We need a cover for the encoder and wiring at the back of a servo motor. Take the shaft axis and the rear face of the aluminium shield as datum, y up.

On the shield, M3 threads stand at (±36, 61.5) and (±36, -23), each inside a stop 5 mm across and 0.8 mm high. They run right through the stop and the shield, which is 5 mm thick there. A 1 mm gasket lies around the rim. Low tabs on the shield locate the cover from inside; the side tabs' outer faces are at x = ±36.7.

Under the cover are the encoder, 40 mm across, the shaft's tail, which ends 39.5 mm behind the shield, and wires that loop between the encoder and windows centred at y = 52.5. Two screw heads, 8.5 mm across at (±24, -35), must stay outside.

Room: 84 mm wide, y from -42 to 70, 60 mm deep. It gets hosed down, and fitters remove it to change encoders. 4,000 a year.

A deep cup with a sealing rim, 4,000 times a year, suits an A380 die casting parted at the rim. The outside tapers 0.7° and the core 1.3°, so it leaves the die cleanly. Walls start at 3 mm and the end is 2.5 mm thick. At 51.5 mm deep, it clears the shaft's tail by about 10 mm.

Four M3 screws from behind let a fitter open it with one key. Their seats are 39 mm from the rim, in notches that sink the heads below the end face. An M3 x 45 with a spring washer then reaches 5.2 mm past the rim into the stop and shield. The holes are cored from both ends and drilled through.

At the sides the rim stops at y = -27. A narrow belly continues down to -39 between the two outside screw heads and clears them by about 1 mm.

The model, in CadQuery:

```python
"""Rear cover.

z = 0 is the rim, which rests on the stops 0.8 mm behind the shield's rear face; z points to the rear, y up, and the shaft axis is x = y = 0.
"""

import math
import cadquery as cq

DRAFT_IN = 3
CLEAR = {2.5: 2.7, 3: 3.4, 5: 5.5, 6: 6.6}  # clearance holes, ISO 273
FRAME = 80
LEDGE = 27
COVER_L, COVER_TOP, COVER_BOTTOM, COVER_CORNER, COVER_CHAMFER = 51.5, 66, -LEDGE, 3.5, 3
BELLY_HALF, BELLY_FOOT_HALF, BELLY_BOTTOM = 20.5, 17.5, -39
COVER_DRAFT, COVER_CORE_DRAFT = 0.7, 1.3
COVER_WALL, COVER_END_T, PILLAR_R = 3, 2.5, 4
COVER_SCREW_X, COVER_SCREW_YS, COVER_M, COVER_LUG_L, COVER_NOTCH_R = 36, (61.5, -23), 3, 39, 4


def lean(depth, angle=DRAFT_IN):
    """How far a drafted wall moves over a depth."""
    return depth * math.tan(math.radians(angle))


def both_sides(half):
    """Corners (x, y, radius) of the right half, from the bottom up, and their mirror images."""
    return [*half, *[(-x, y, r) for x, y, r in reversed(half)]]


def outline(corners):
    """A sketch through corners (x, y, radius)."""
    sketch = cq.Sketch().face(cq.Wire.makePolygon([cq.Vector(x, y, 0) for x, y, _ in corners], close=True))
    for x, y, radius in corners:
        sketch = sketch.vertices(cq.selectors.NearestToPointSelector((x, y, 0))).fillet(radius).reset()
    return sketch


def drafted(corners, z, height, angle):
    """A prism on those corners that narrows as it rises."""
    return cq.Workplane("XY", origin=(0, 0, z)).placeSketch(outline(corners)).extrude(height, taper=angle)


COVER_SCREWS = [(side * COVER_SCREW_X, y) for y in COVER_SCREW_YS for side in (1, -1)]
COVER_RIM = both_sides([(BELLY_FOOT_HALF, BELLY_BOTTOM, 4.5), (BELLY_HALF, COVER_BOTTOM, 3), (FRAME / 2, COVER_BOTTOM, 2), (FRAME / 2, COVER_TOP - COVER_CORNER, 1.5), (FRAME / 2 - COVER_CORNER, COVER_TOP, 1.5)])


def cover_room(reach, wall=COVER_WALL):
    """Corners of the cover's inside; at each screw the wall steps in to reach past it."""
    top, low = COVER_SCREW_YS
    side, step = FRAME / 2 - wall, COVER_SCREW_X - reach
    return both_sides([(BELLY_FOOT_HALF - wall + 0.5, BELLY_BOTTOM + wall, 2), (BELLY_HALF - wall + 0.5, COVER_BOTTOM + wall, 5), (step, COVER_BOTTOM + wall, 1.3), (step, low + reach, 0.7 * reach), (side, low + reach, 1.3),
                       (side, top - reach, 1.3), (step, top - reach, 0.7 * reach), (step, COVER_TOP - wall, 1.3)])


shelf = COVER_LUG_L - COVER_WALL
cover = drafted(COVER_RIM, 0, COVER_L, COVER_DRAFT)

# notches for the screw heads
notch = (
    cq.Workplane("XY", origin=(0, 0, COVER_LUG_L))
    .placeSketch(cq.Sketch().rect(4 * COVER_NOTCH_R, 4 * COVER_NOTCH_R).vertices().fillet(COVER_NOTCH_R))
    .extrude(COVER_L - COVER_LUG_L, taper=-DRAFT_IN)
)
for x, y in COVER_SCREWS:
    cover = cover.cut(notch.translate((x + math.copysign(COVER_NOTCH_R, x), y + math.copysign(COVER_NOTCH_R, y), 0)))

notches = [cq.Vector(x, y, COVER_L) for x, y in COVER_SCREWS]
cover = (
    cover.faces(">Z")
    .edges()
    .filter(lambda edge: min((edge.Center() - corner).Length for corner in notches) > 2 * COVER_NOTCH_R)
    .chamfer(COVER_CHAMFER)
)

# the room, which steps in behind the notches
cover = cover.cut(drafted(cover_room(PILLAR_R), 0, shelf, COVER_CORE_DRAFT))
end = (
    drafted(cover_room(COVER_NOTCH_R + COVER_END_T, COVER_WALL + lean(shelf, COVER_CORE_DRAFT)), shelf, COVER_L - COVER_END_T - shelf, COVER_CORE_DRAFT)
    .faces(">Z")
    .edges()
    .fillet(0.9)
)
cover = cover.cut(end)

screw_holes = cq.Workplane("XY").pushPoints(COVER_SCREWS).circle(CLEAR[COVER_M] / 2).extrude(COVER_L)
result = cover.cut(screw_holes)
```
